- Closes a small drone battery for good and makes sure the pack enters only the right way up. Datum: pack underside z 0, front y 0, centreline x 0; mm.
- The tray below is ABS, with a rim at z 10.3, 24.8 × 49 outside and walls 1.0. Its end wall has a notch 6.2 wide and 1.1 deep. Its front wall is open up to the rim for a connector, 10.9 wide in the middle. Behind each front corner a rib stands 1.1 out from the side wall, with its front at y 3.2 and its top at z 9.3.
- The drone's roof ribs run at z 11.35. Its tail has one groove, centred at x 3.5, 2.0 wide, up to z 12.45.
- Inside: a cell 22 wide starts at y 7.5, with its top at z 9.5; keep the space above it free for swelling. Live solder tails of a connector, 10.3 wide and centred at z 8, end at y 5.9 and must not touch the cell.
- The case must be self-extinguishing.
- One per pack; 100,000 a year.

Only 1.05 mm lies between the tray's rim and the roof ribs, so the lid is a 0.95 mm plate. It is injection moulded in the flame-retardant ABS of the case, so that the two can be welded shut. A flat lid would weld poorly, so a ridge 0.25 mm high and 0.5 mm wide at its base runs along the underside, over the middle of the tray's rim, and stops only at the connector's opening and at the end wall's notch. Melted and spread over the 1.0 mm rim, it lifts the lid by 0.07 mm at most, and 0.1 mm is free under the roof ribs.

A rib 1 mm wide and 0.9 mm high runs along the top at x 3.5. It passes the groove in the tail with 0.5 mm a side. Upside down, the rib points at the floor and the pack is refused.

Two hooks in the front corners and a 6 mm tab in the end wall's notch place the lid for welding. The notch runs right through the wall, so the tab can't keep the lid from slipping toward the tail, and after 0.5 mm its rib at y 7.0 would touch the cell. The hooks therefore reach back to y 3.1 and 1.8 mm down, where the ribs in the tray's corners stop them after 0.1 mm. Hooks 0.8 mm deep would pass over these ribs, whose tops lie 1.0 mm below the rim. While the lid still stands on its unmelted ridge, the hooks already reach 0.55 mm below the ribs' tops. Nothing reaches down beside or over the cell, so it can swell.

One more rib, 10.3 mm wide and 1.0 mm thick, hangs between y 6.0 and 7.0. It stands between the solder tails and the cell, and reaches down to the lower edge of the connector at z 6.4.

CAD program (OpenSCAD, mm):

```openscad
/* Battery lid, drawn in the drone's axes: the pack's underside is at z 6 and its front at y -12.9.
Nothing of it reaches down beside the cell. Its weld ridge is drawn as moulded, before it melts into the tray's rim. */

$fn = 96;
eps = 0.01;

WALL = 1.0;
DRAFT = 1.0;
RIB_DRAFT = 0.6;
PLAY = 0.1;
BELLY_Z = 5;
FLOOR = BELLY_Z + WALL;
PACK_W = 24.8;
PACK_Y0 = -12.9;
PACK_Y1 = 36.1;
PACK_R = 1.6;
CELL_T = 8;
TAPE = [16, 30, 0.5];
SWELL = 0.1 * CELL_T;  // free room over the cell
TRAY_FLOOR = FLOOR + WALL;
CELL_Z = TRAY_FLOOR + TAPE[2];
TRAY_TOP = CELL_Z + CELL_T + SWELL;
PACK_TOP = TRAY_TOP + 0.95;
PACK_CHAMFER = 0.35;
// a rib on the lid passes a groove in the tail, and only the right way up
PACK_KEY_X = 3.5;
PACK_KEY_W = 1;
PACK_KEY_H = 0.9;
LID_TAB_W = 6;
LID_TAB_H = 1;
// the weld ridge: width at its base, height, and width of its blunt edge
WELD_W = 0.5;
WELD_H = 0.25;
WELD_TIP = 0.05;
CONTACT_Z = 14;
CONTACT_W = 10.3;
CONTACT_H = 3.2;
CONTACT_L = 4.3;
TAIL_OUT = 0.8;
BOARD_T = 0.8;
PACK_BOARD_Y = PACK_Y0 + CONTACT_L + BOARD_T;

function rectangle(x0, x1, y0, y1) = [[x0, y0], [x1, y0], [x1, y1], [x0, y1]];

function unit(v) = v / norm(v);

// A counterclockwise outline with every side moved inwards by d.
function inset(points, d) =
    let (n = len(points))
    [for (i = [0 : n - 1])
        let (a = unit(points[i] - points[(i + n - 1) % n]),
             b = unit(points[(i + 1) % n] - points[i]))
        points[i] + d * (b - a) / cross(a, b)];

// The outline drawn from z0 to z1, narrowing on the way by the draft.
module prism(outline, z0, z1, angle = DRAFT) {
    n = len(outline);
    h = abs(z1 - z0);
    end = inset(outline, h * tan(angle));
    translate([0, 0, z0])
        mirror([0, 0, z1 < z0 ? 1 : 0])
            polyhedron(
                points = concat([for (p = outline) [p.x, p.y, 0]], [for (p = end) [p.x, p.y, h]]),
                faces = concat(
                    [[for (i = [0 : n - 1]) i], [for (i = [n - 1 : -1 : 0]) n + i]],
                    [for (i = [0 : n - 1]) [i, n + i, n + (i + 1) % n, (i + 1) % n]]
                )
            );
}

// A side profile (y, z) drawn from x0 to x1.
module across(profile, x0, x1) {
    translate([x0, 0, 0])
        rotate([90, 0, 90])
            linear_extrude(x1 - x0)
                polygon(profile);
}

// A feature of the right side, and its mirror image.
module pair() {
    children();
    mirror([1, 0, 0]) children();
}

// The pack's rounded plan from z0 up to z1, inset by inset0 below and inset1 above.
module pack_plan(z0, z1, inset0, inset1) {
    hull()
        for (x = [-PACK_W / 2 + PACK_R, PACK_W / 2 - PACK_R], y = [PACK_Y0 + PACK_R, PACK_Y1 - PACK_R])
            translate([x, y, z0])
                cylinder(h = z1 - z0, r1 = PACK_R - inset0, r2 = PACK_R - inset1);
}

module plate() {
    chamfer_z = PACK_TOP - PACK_CHAMFER * cos(DRAFT);
    chamfer_inset = (chamfer_z - TRAY_TOP) * tan(DRAFT);
    top_inset = (PACK_TOP - TRAY_TOP) * tan(DRAFT) + PACK_CHAMFER;
    hull() {
        pack_plan(TRAY_TOP, chamfer_z, 0, chamfer_inset);
        pack_plan(chamfer_z, PACK_TOP, chamfer_inset, top_inset);
    }
}

// Fills a notch in the tray's end wall.
module lid_tab() {
    prism(rectangle(-LID_TAB_W / 2, LID_TAB_W / 2, PACK_Y1 - WALL, PACK_Y1), TRAY_TOP, TRAY_TOP - LID_TAB_H);
}

// the weld ridge follows the middle of the tray's rim, and stops at the opening for the socket
module weld_ridge() {
    slope = (WELD_W - WELD_TIP) / 2 / WELD_H;
    translate([0, 0, TRAY_TOP])
        mirror([0, 0, 1])
            difference() {
                pack_plan(0, WELD_H, (WALL - WELD_W) / 2, (WALL - WELD_TIP) / 2);
                pack_plan(-eps, WELD_H + eps, (WALL + WELD_W) / 2 + eps * slope, (WALL + WELD_TIP) / 2 - eps * slope);
                translate([-CONTACT_W / 2 - 0.4, PACK_Y0, -1])
                    cube([CONTACT_W + 0.8, WALL, 2]);
            }
}

inner = PACK_W / 2 - WALL - PLAY;
front = PACK_Y0 + WALL + PLAY;
key = [
    [PACK_Y0 + 0.1, PACK_TOP - 0.6],
    [PACK_Y0 + 0.15, PACK_TOP + PACK_KEY_H - 0.3],
    [PACK_Y0 + 0.6, PACK_TOP + PACK_KEY_H],
    [PACK_Y1 - 0.5, PACK_TOP + PACK_KEY_H],
    [PACK_Y1 - 0.45, PACK_TOP - 0.6]
];
// two hooks in the front corners and a tab at the back locate it for welding; the hooks stand between the tray's front wall and its corner ribs
hook = [
    [inner - 4, front],
    [inner - 0.4, front],
    [inner, front + 0.4],
    [inner, front + 2],
    [inner - WALL, front + 2],
    [inner - WALL, front + WALL],
    [inner - 4, front + WALL]
];
guard_y = PACK_BOARD_Y + TAIL_OUT + PLAY;  // this rib stands between the socket's tails and the cell

union() {
    plate();
    across(key, PACK_KEY_X - PACK_KEY_W / 2, PACK_KEY_X + PACK_KEY_W / 2);
    pair() prism(hook, TRAY_TOP, TRAY_TOP - 1.8);
    lid_tab();
    prism(rectangle(-CONTACT_W / 2, CONTACT_W / 2, guard_y, guard_y + WALL), TRAY_TOP, CONTACT_Z - CONTACT_H / 2, RIB_DRAFT);
    weld_ridge();
}
```
